A toy's head is raised and lowered by a slow crank shaft, and this wheel drives that shaft from a worm at 20:1.

The worm is acetal and stands upright: one right-hand start, module 0.6, pitch diameter 7, turning at 286 rpm. The crank shaft crosses it level, 9.6 mm from its axis. The shaft is a 2 mm steel pin, knurled to 2.17 where the wheel sits. Take the worm's axis plane as x 0 along the shaft: two ABS bosses face the wheel at x ±3.6, 4.4 across, and must take its side thrust.

Torque stays under 90 mN·m, even when a child holds the head. The gearbox is greased once and closed for good. Make it quiet and cheap, for 100,000 toys a year with one in each.

One start and 20:1 mean 20 teeth; at module 0.6 the pitch diameter is 12, which fits the 9.6 centres with 0.1 mm to spare. Acetal on an acetal worm would wear and squeak if dry, but with one greasing it slides well at this worm's 0.1 m/s, and a moulded wheel needs no cutting.

The teeth are straight, so the wheel draws straight out of the mould. The worm's thread leans about 5° across them, so each tooth is thinned by 0.14 mm. Contact is short, but at 90 mN·m the tooth force is only 15 N and the wheel turns at 14 rpm. The rim is 4.6 mm wide.

The hub is 7 mm long, which leaves 0.1 mm to each boss, and its bore of 1.97 grips the knurl by 0.2. Both sides are dished to a thin web, so the rim shrinks evenly. The gate sits on the web, so its scar stays off the hub's thrust faces.

The part in build123d (millimetres):

```python
"""Worm wheel. Pressed on the crank shaft. A spring in the linkage from crank to head keeps its torque under 90 mN m."""

import math
from build123d import *

DRAFT = 1.0
PIN_GRIP = 0.03  # interference on a pin; its knurl stands 0.17 over the diameter, which makes 0.2
LEAD_IN = 0.3  # chamfer of bores and pin ends
PIN_D = 2.0
PIN_SEAT = PIN_D - PIN_GRIP
MODULE = 0.5
WORM_MODULE = 0.6
WORM_WHEEL_Z = 20
WORM_WHEEL_W = 4.6
WORM_HUB_L = 7


def tan(degrees):
    return math.tan(math.radians(degrees))


def polar(centre, radius, degrees):
    return centre[0] + radius * math.cos(math.radians(degrees)), centre[1] + radius * math.sin(math.radians(degrees))


PLANES = {"X": Plane.YZ, "Y": Plane.XZ, "Z": Plane.XY}
SIDES = (1, -1)


def placed(solid, axis, start, end):
    way = -1 if axis == "Y" else 1
    return PLANES[axis].offset(start * way).location * (solid if (end - start) * way > 0 else solid.mirror(Plane.XY))


def prism(face, axis, start, end, draft=0):
    """The sketch drawn along an axis from start to end, narrowing by the draft."""
    face, way = face if face.normal_at().Z > 0 else -face, (0, 0, abs(end - start))
    return placed(Solid.extrude_taper(face, way, draft) if draft else Solid.extrude(face, way), axis, start, end)


def peg(axis, at, start, end, d, draft=0):
    length = abs(end - start)
    solid = Solid.make_cone(d / 2, d / 2 - length * tan(draft), length) if draft else Solid.make_cylinder(d / 2, length)
    return placed(Pos(*at) * solid, axis, start, end)


def pad(face, axis, start, end, draft=0):
    add(prism(face, axis, start, end, draft))


def bosses(axis, places, start, end, d, draft=0):
    add([peg(axis, at, start, end, d, draft) for at in places])


def holes(axis, places, start, end, d, draft=0):
    add([peg(axis, at, start, end, d, draft) for at in places], mode=Mode.SUBTRACT)


def lead_in(axis, at, mouth, inward, d):
    """A chamfer at a bore's mouth; inward is 1 or -1 along the axis."""
    holes(axis, [at], mouth, mouth + inward * LEAD_IN, d + 2 * LEAD_IN, 45)


def spur(count, module=MODULE, shift=0.0, backlash=0.08, addendum=1.0):
    pitch = module * count / 2
    base, tip, root = pitch * math.cos(math.radians(20)), pitch + module * (addendum + shift), pitch - module * (1.25 - shift)
    roll = lambda r: math.tan(a := math.acos(base / max(r, base))) - a
    half = lambda r: math.degrees((math.pi / 2 + 2 * shift * tan(20)) / count - backlash / (2 * pitch) + roll(pitch) - roll(r))
    foot = max(root, base)
    with BuildSketch() as gear:
        with BuildLine():
            for k in range(count):
                point = lambda r, side, turn=k: polar((0, 0), r, 360 * turn / count + side * half(r))
                for side in SIDES:
                    ThreePointArc(point(foot, side), point((foot + tip) / 2, side), point(tip, side))
                    if foot > root:
                        Line(point(root, side), point(foot, side))
                Line(point(tip, -1), point(tip, 1))
                Line(point(root, 1), point(root, -1, k + 1))
        make_face()
    return gear.face()


half, hub = WORM_WHEEL_W / 2, WORM_HUB_L / 2
with BuildPart() as wheel:
    pad(spur(WORM_WHEEL_Z, WORM_MODULE, backlash=0.14), "X", -half, half)
    for side in SIDES:
        holes("X", [(0, 0)], side * half, side * 0.7, WORM_MODULE * WORM_WHEEL_Z - 4.2, DRAFT)
        bosses("X", [(0, 0)], 0, side * hub, 4.8, DRAFT)
    holes("X", [(0, 0)], -hub, hub, PIN_SEAT)
    lead_in("X", (0, 0), -hub, 1, PIN_SEAT)

result = wheel.part
```
